Where a robot's neck enters its head, rain and fingers can get in. Close that opening from below with two like pieces, one on each side of the middle. They go on last, with the neck already in place.

Datum: the head's pivot; x to the rear, head level.

- Head base: flat underside 39.7 below the pivot, with an opening from x = -72 to 86, y = ±71.
- Neck: 120 wide and 76 thick, corners bevelled 16 across and 14 deep. It leaves downward and to the rear, at 49.5 degrees to the base.
- When the head bows through its 70 degrees, the neck swings forward in the opening. It bows only while standing, and travels level.
- Screw heads of 9.5 mm stand under the base at x = -82 and 96, y = ±68.

Sun, frost and rain. 200 pieces a year.

The neck moves through the very hole that has to be closed. So two hoods on the neck fill what it leaves open, and the cover only has to meet them. EPDM sheet, 2 mm thick, has a soft edge for that and stands weather. Flat pieces can be laser-cut with no tool.

Each piece is half of a disc of 240 mm, centred on the opening, and laps even its corners by about 14 mm. The cut-out is 155 mm long, from x = -70 to 85, with 0.3 mm of room at the neck's sides.

As the head bows, the neck's front swings from x = -15 to -67. A slit tongue of rubber could bend away before it, but halfway there it would hang nearly 40 mm down, open at both sides: a finger gets in there, and is caught as the head bows on. Stiff cheeks beside the tongue would be no better, for the neck would shear fingers against their rear edges. So the neck's front needs a stiff hood, 120 mm wide with closed sides, rounded about the head's pivot at a radius of 78 mm and 75 degrees long. It turns into the head as that bows; when the head is level, it shows 38 mm below the base.

The rubber behind can't follow the neck, so a gap of about 64 mm would open there at full bow. That the robot then stands still is no excuse: people can reach in, and the gap shuts on their fingers as the head rises. So the neck's back needs a second hood like the first, but with a radius of 91 mm; it turns out of the head as that bows. Both hoods have their edges bevelled 16 mm across to match the cut-out, and leave under 3 mm to the rubber. When the neck folds back by its full 66 degrees, the rear hood comes within 4 mm of the robot's roof and can crush fingers there; the fold must stop at 57 degrees, which leaves 27 mm.

Both hoods and the fold's stop are asked of the neck's designer. The wiring's designer is asked to lead the cable out at the top, between the hoods, and on beside the rear one. The head is lowered over the hoods 6 mm to the rear, and slid forward just before it is down. These pieces alone don't keep fingers out, so the robot mustn't run until both hoods and the stop are in place. Two 11 mm holes clear the screw heads. Each piece is glued to the base's underside where it laps it; EPDM needs a primer first.

The part in FreeCAD (millimetres):

```python
"""Head gaiter."""

import math
import FreeCAD as App
import Part
from FreeCAD import Vector

NECK_PIVOT, NECK_L, NECK_LEAN = (-426, 809), 235, 49.5
NECK_W, NECK_T, NECK_BEVEL = 120, 76, (16, 14)
HEAD_PIVOT = (NECK_PIVOT[0] - NECK_L * math.cos(math.radians(NECK_LEAN)), NECK_PIVOT[1] + NECK_L * math.sin(math.radians(NECK_LEAN)))
HEAD_Z = 948
GAITER_D, GAITER_X, GAITER_T = 240, 7, 2  # the disc under the head, round the neck
CHEEK_Y = NECK_W / 2 + 1
NECK_SLOT = (-72, 86, 71)
LUG_T = 14
LUG_SCREWS = (-82, 96)


def sin(degrees):
    return math.sin(math.radians(degrees))


def tan(degrees):
    return math.tan(math.radians(degrees))


def make_head_gaiter():
    """One half of a rubber disc that closes the base round the neck and its two hoods, which turn past it as the head tilts.
    x and y run from the head's pivot; z = 0 is the rubber's lower face, 41.7 below the pivot."""
    bevel_y, bevel_t = NECK_BEVEL
    middle, half, y = (HEAD_PIVOT[1] - HEAD_Z + GAITER_T / 2) / tan(NECK_LEAN), NECK_T / 2 / sin(NECK_LEAN), NECK_W / 2 + 0.3
    flat = half - bevel_t / sin(NECK_LEAN)
    front = NECK_SLOT[0] + 2  # 2.5 clear of the hood on the neck's front, whose radius is 78
    round_neck = [(front, 0), (front, y - bevel_y), (front + bevel_y, y), (middle + flat, y), (middle + half, y - bevel_y), (middle + half, 0)]
    up = Vector(0, 0, 1)
    gaiter = Part.makeCylinder(GAITER_D / 2, GAITER_T, Vector(GAITER_X, 0, 0), up, 180)
    neck = Part.Face(Part.makePolygon([Vector(*p, 0) for p in round_neck + round_neck[:1]])).extrude(up * GAITER_T)
    holes = [Part.makeCylinder(11 / 2, GAITER_T, Vector(x, CHEEK_Y + LUG_T / 2, 0)) for x in LUG_SCREWS]
    return gaiter.cut([neck, *holes])


result = make_head_gaiter()
Part.show(result)
```
